- Carries a lift's servo motor, shaft down, over a belt drive near a robot's floor.
- Datum: motor axis x = 0, y = 0; y toward the driven pulley, 82 mm away; z from the floor's top.
- Motor: 1.05 kg, flange face at z = 47, pilot 50 mm across and 3 high, four M5 threads on a 70 mm circle at 45°.
- Belt runs at z ≈ 25 toward +y and pulls with about 28 N at the lift's peak. It must be tensioned by moving the motor.
- Floor: M5 nuts at x = ±61, y = ±20.
- A belt guard begins at y = 40.
- Fingers must be kept off the pulley at the front and sides during service.
- 10 a year.

The motor has to stand over its own pulley, so the saddle is a bridge: a top plate at z = 47, two legs and two feet turned outward. It is one piece of 3 mm 5052, laser-cut and bent five times. The belt's 28 N and a 1 kg motor hardly load it.

The legs are 84 mm apart outside, which clears the 60 mm flange and its screws. They also close the sides. A fifth bend drops a lip at the front, down to 7 mm above the floor, so the pulley is open only toward the belt.

Belt tension is set at the feet. Their slots are 10.5 × 5.5 mm along y, which lets the whole saddle slide 2.5 mm each way. The legs are 72 mm long, ending at y = 36, so at full travel it still clears the belt guard by more than 1 mm.

A 50.3 mm hole centres the motor's pilot.

The part in FreeCAD (millimetres):

```python
"""Motor saddle. Slotted, to tension the belt. It is drawn where it sits in the robot: the motor's axis is at x = 0, y = 35.06, and the floor's top at z = 103."""

import math
import FreeCAD as App
import Part
from FreeCAD import Vector

PLATE = 3
FLOOR_Z = 100
FLOOR_TOP = FLOOR_Z + PLATE
PILOT = 50
BOLT_CIRCLE = 70
COLUMN_Y = 147.5
COLUMN_SECTION = (150, 50, 6)
SEAT = 0.5
WEB_Y = COLUMN_Y - COLUMN_SECTION[2]
SCREW_Y = WEB_Y + SEAT - 25
BELT_PITCH = 3
LIFT_TEETH = (40, 20, 85)
LIFT_MOTOR_Z = 150
FRONT, SIDE = App.Rotation(Vector(1, 0, 0), 90), App.Rotation(Vector(1, 1, 1), 120)  # seen from the front (normal -y) and from the left (normal +x)
UP = Vector(0, 0, 1)
SIDES = (1, -1)


def outline(corners):
    """The flat face inside corners (u, v, radius)."""
    points, arcs = [Vector(c[0], c[1], 0) for c in corners], []
    for k, corner in enumerate(corners):
        here = points[k]
        back = (points[k - 1] - here).normalize()
        on = (points[(k + 1) % len(points)] - here).normalize()
        half = back.getAngle(on) / 2
        run = corner[2] / math.tan(half)
        middle = (back + on).normalize() * (run * (1 - math.sin(half)) / math.cos(half))
        arcs.append((here + back * run, here + middle, here + on * run))
    edges = []
    for before, arc in zip(arcs[-1:] + arcs, arcs):
        edges.append(Part.LineSegment(before[2], arc[0]).toShape())
        if (arc[0] - arc[2]).Length > 1e-4:
            edges.append(Part.Arc(*arc).toShape())
    return Part.Face(Part.Wire(edges))


def prism(plane, corners, start, end):
    face = outline(corners)
    face.Placement = App.Placement(plane.multVec(Vector(0, 0, start)), plane)
    return face.extrude(plane.multVec(Vector(0, 0, end - start)))


def along_x(corners, x0, x1):
    return prism(SIDE, corners, x0, x1)


def along_y(corners, y0, y1):
    return prism(FRONT, corners, -y1, -y0)


def folded(path, t, radius=None):
    """The section of a sheet that is bent at each corner of path, and lies to the left of it."""
    points, r = [Vector(p[0], p[1], 0) for p in path], radius or t
    ways = [(b - a).normalize() for a, b in zip(points, points[1:])]
    near, far = [], []
    for p, before, after in zip(points, ways[:1] + ways, ways + ways[-1:]):
        turn = round(before.cross(after).z)
        q = p + Vector(0, 0, t).cross(before + after) * (1 / (1 + before.dot(after)))
        near.append((p.x, p.y, (r + t * (turn > 0)) * abs(turn)))
        far.append((q.x, q.y, (r + t * (turn < 0)) * abs(turn)))
    return near + far[::-1]


def bores(points, axis, d, reach=15):
    """Holes through a thin wall that lies near the points."""
    return [Part.makeCylinder(d / 2, 2 * reach, p - axis * reach, axis) for p in points]


def slot(p, length, width, depth):
    """A slot along y, cut down from p."""
    r, s = width / 2, (length - width) / 2
    a, b = p + Vector(r, -s, 0), p + Vector(r, s, 0)
    c, d = p + Vector(-r, s, 0), p + Vector(-r, -s, 0)
    wire = Part.Wire([
        Part.LineSegment(a, b).toShape(),
        Part.Arc(b, p + Vector(0, s + r, 0), c).toShape(),
        Part.LineSegment(c, d).toShape(),
        Part.Arc(d, p + Vector(0, -s - r, 0), a).toShape(),
    ])
    return Part.Face(wire).extrude(Vector(0, 0, -depth))


def round_of(radius, angles, centre):
    return [centre + Vector(radius * math.cos(math.radians(a)), radius * math.sin(math.radians(a)), 0) for a in angles]


def belt_span(teeth):
    """The distance between two pulleys at which their belt is taut."""
    r1, r2 = (n * BELT_PITCH / (2 * math.pi) for n in teeth[:2])
    span = teeth[2] * BELT_PITCH / 3
    for _ in range(20):
        a = math.asin((r1 - r2) / span)
        span = (teeth[2] * BELT_PITCH - math.pi * (r1 + r2) - 2 * a * (r1 - r2)) / (2 * math.cos(a))
    return span


CLEAR = {3: 3.4, 4: 4.5, 5: 5.5, 6: 6.6, 8: 9}
CROSS = (45, 135, 225, 315)
LIFT_MOTOR_Y = SCREW_Y - belt_span(LIFT_TEETH)
LIFT_MOTOR_SCREWS = round_of(BOLT_CIRCLE / 2, CROSS, Vector(0, LIFT_MOTOR_Y, LIFT_MOTOR_Z - PLATE))
SADDLE_SCREWS = [Vector(x, LIFT_MOTOR_Y + s * 20, FLOOR_TOP + PLATE) for x in (61, -61) for s in SIDES]

low, top, front = FLOOR_TOP + PLATE, LIFT_MOTOR_Z, LIFT_MOTOR_Y - 43
guard = along_x(folded([(front + 15, top), (front, top), (front, low + 4)], PLATE), -33, 33)  # keeps fingers from the belt
saddle = along_y(folded([(73, low), (42, low), (42, top), (-42, top), (-42, low), (-73, low)], PLATE), LIFT_MOTOR_Y - 36, LIFT_MOTOR_Y + 36)
saddle = saddle.fuse(guard).removeSplitter()
saddle = saddle.cut(bores([Vector(0, LIFT_MOTOR_Y, top)], UP, PILOT + 0.3) + bores(LIFT_MOTOR_SCREWS, UP, CLEAR[5]))
saddle = saddle.cut([slot(p, CLEAR[5] + 5, CLEAR[5], PLATE) for p in SADDLE_SCREWS])

result = saddle.removeSplitter()
Part.show(result)
```
